Two antennas sit at the tail of a racing drone, on its lid, and need one holder that survives being landed on. Origin is the craft's centre on the lid's upper face; x right, y aft, z up, in mm.

- Lid screws: M2 at (±10, 25), button heads 3.6 across.
- Video antenna: a stalk 3.7 in diameter in the plane x = 0. Its axis passes through (y 19.5, z 0) and rises aft at 41.5 degrees. The stalk ends 3 along the axis from that point. Its lead, with a plug that needs a 3 hole, goes straight on down through an opening in the lid.
- Control antenna: a soft wire 1.2 thick lying along x at y = 32.7, z = 3.5, with a hub 7.6 long and 3.5 thick in the middle.

Neither antenna may slip out in flight, and both are fitted without glue. Output is 4,000 a year.

TPU can do both jobs: it bends when landed on, and it grips what is pushed into it. The holder is moulded, with 1.5 degrees of draft on its upright outer faces.

The video antenna stands in a closed socket 6 mm in diameter. Its bore is 3.4 mm, 0.3 mm tighter than the stalk, and grips it over 13 mm. A step stops the stalk where its lead begins, and a straight 3 mm hole carries on through the underside for the plug. In the mould a stepped loose pin forms both. A buttress fills the wedge under the leaning socket, so it doesn't hang from its root. Its sides lean 1.5 degrees too, from 6 mm apart at the buttress's top, 7.6 mm up, to 6.3 mm at the flange. Upright and 5.9 mm apart, they would drag in the mould over up to 5 mm of height, and the socket would overhang each by 0.05 mm.

Two ears reach aft with 8 mm between them, room for the 7.6 mm hub. Their 0.9 mm holes stretch over the 1.2 mm wire as it is drawn through. The flange is 2.5 mm thick, with the screw heads sunk 1 mm.

CAD program (FreeCAD, mm):

```python
"""Antenna mount."""

import FreeCAD as App
import Part
from FreeCAD import Vector
from math import copysign, cos, radians, tan

M2_CLEAR = 2.2
REAR_POST = (10, 25)
DRAFT = 1.5
MOUNT_SINK = 1
SINK_D = 4
REAR_MOUNT, REAR_T = [(1.5, 19.5, 0), (4, 22.6, 2), (13.3, 21.3, 3.1), (13.3, 28.4, 3.1)], 2.5
SOCKET_Y, SOCKET_ANGLE, SOCKET_D, SOCKET_L = 19.5, 41.5, 6, 16
GRIP = 0.3  # the socket and the ears are closed rings, so much tighter than the antennas
SOCKET_SEAT, COAX_HOLE = 3, 3  # the stalk stands on a step in the socket, and its lead and U.FL plug pass straight on through
EAR_X, EAR_T, EAR_R = 6.2, 4.4, 2.7
DIPOLE_Y = 32.7
DIPOLE_Z = 3.5
DIPOLE_D = 1.2
STALK_D = 3.7


def both(*points):
    """Each point and its mirror image on the left side."""
    return [(side * x, y) for x, y in points for side in (1, -1)]


def outline(corners, inset=0):
    """A closed wire from its corners (x, y, radius), counterclockwise, moved inward by the inset."""
    points = [Vector(x, y, 0) for x, y, radius in corners]
    joints = []
    for i, (x, y, radius) in enumerate(corners):
        a = (points[i] - points[i - 1]).normalize()
        b = (points[(i + 1) % len(points)] - points[i]).normalize()
        corner = points[i] + Vector(0, 0, 1).cross(a + b) * (inset / (1 + a.dot(b)))
        if radius:
            radius -= copysign(inset, a.cross(b).z)
            half_turn = a.getAngle(b) / 2
            length = radius * tan(half_turn)
            middle = corner + (b - a).normalize() * (radius / cos(half_turn) - radius)
            joints.append([corner - a * length, middle, corner + b * length])
        else:
            joints.append([corner])

    edges = []
    for i, joint in enumerate(joints):
        edges.append(Part.LineSegment(joints[i - 1][-1], joint[0]).toShape())
        if len(joint) == 3:
            edges.append(Part.Arc(*joint).toShape())
    return Part.Wire(edges)


def symmetric(half):
    return half + [(-x, y, r) for x, y, r in reversed(half)]


def drafted(profile, width):
    """A side profile (y, z) made solid, as wide as given at the base plane and narrower upward by the draft."""
    bottom, top, height = width / 2, width / 2 - 10 * lean, 10
    section = Part.makePolygon([
        Vector(-bottom, 0, 0),
        Vector(bottom, 0, 0),
        Vector(top, 0, height),
        Vector(-top, 0, height),
        Vector(-bottom, 0, 0),
    ])
    wedge = Part.Face(section).extrude(Vector(0, 50, 0))
    side = Part.Face(profile).extrude(Vector(0, 0, 2 * width))
    side.Placement = App.Placement(Vector(-width, 0, 0), App.Rotation(Vector(1, 1, 1), 120))
    return side.common(wedge)


SOCKET = App.Placement(Vector(0, SOCKET_Y, 0), App.Rotation(Vector(1, 0, 0), SOCKET_ANGLE))  # y along the video antenna

root, back, lean = REAR_POST[1], REAR_MOUNT[-1][1], tan(radians(DRAFT))
end, crest = DIPOLE_Y + EAR_R, DIPOLE_Z + EAR_R

ear_profile = outline(
    [(root, 0, 0), (end, 0, 0), (end - crest * lean, crest, EAR_R), (DIPOLE_Y - 1.5, crest, EAR_R), (root, REAR_T - 1, 0)]
)
ear = drafted(ear_profile, EAR_T).cut(
    Part.makeCylinder((DIPOLE_D - GRIP) / 2, 2 * EAR_T, Vector(-EAR_T, DIPOLE_Y, DIPOLE_Z), Vector(1, 0, 0))
)

r = SOCKET_D / 2
socket_profile = outline([(0, -r, 0), (r, -r, r - 0.5), (r, SOCKET_L, 0.3), (0, SOCKET_L, 0)])
socket = Part.Face(socket_profile).revolve(Vector(0, 0, 0), Vector(0, 1, 0), 360)
socket.Placement = SOCKET

# buttress under the socket: as wide as the socket at its top, which runs just below the socket's axis, and wider downward by the draft
high = (back - SOCKET_Y) * tan(radians(SOCKET_ANGLE))
buttress = drafted(
    outline([(SOCKET_Y + 0.3, 0, 0), (back, 0, 0), (back - high * lean, high - 0.3, 0)]),
    SOCKET_D + 2 * high * lean,
)

plate_outline = symmetric(REAR_MOUNT)
plate_top = outline(plate_outline, REAR_T * lean).translated(Vector(0, 0, REAR_T))
mount = Part.makeLoft([outline(plate_outline), plate_top], True, True)
top_face = max(mount.Faces, key=lambda face: face.CenterOfMass.z)
mount = mount.makeFillet(0.4, top_face.Edges)

ears = [ear.translated(Vector(x, y, 0)) for x, y in both((EAR_X, 0))]
mount = mount.multiFuse(ears + [socket, buttress])

# keep only what stands above the base plane
mount = mount.common(Part.makeBox(100, 100, 50, Vector(-50, -50, 0)))

seat = SOCKET.multVec(Vector(0, SOCKET_SEAT, 0))
axis = SOCKET.Rotation.multVec(Vector(0, 1, 0))
mount = mount.cut(Part.makeCylinder((STALK_D - GRIP) / 2, SOCKET_L, seat, axis))
mount = mount.cut(Part.makeCylinder(COAX_HOLE / 2, SOCKET_L, seat - axis * (SOCKET_L / 2), axis))

for x, y in both(REAR_POST):
    mount = mount.cut(Part.makeCylinder(M2_CLEAR / 2, REAR_T, Vector(x, y, 0)))
    mount = mount.cut(Part.makeCylinder(SINK_D / 2, MOUNT_SINK, Vector(x, y, REAR_T - MOUNT_SINK)))

result = mount.removeSplitter()
Part.show(result)
```
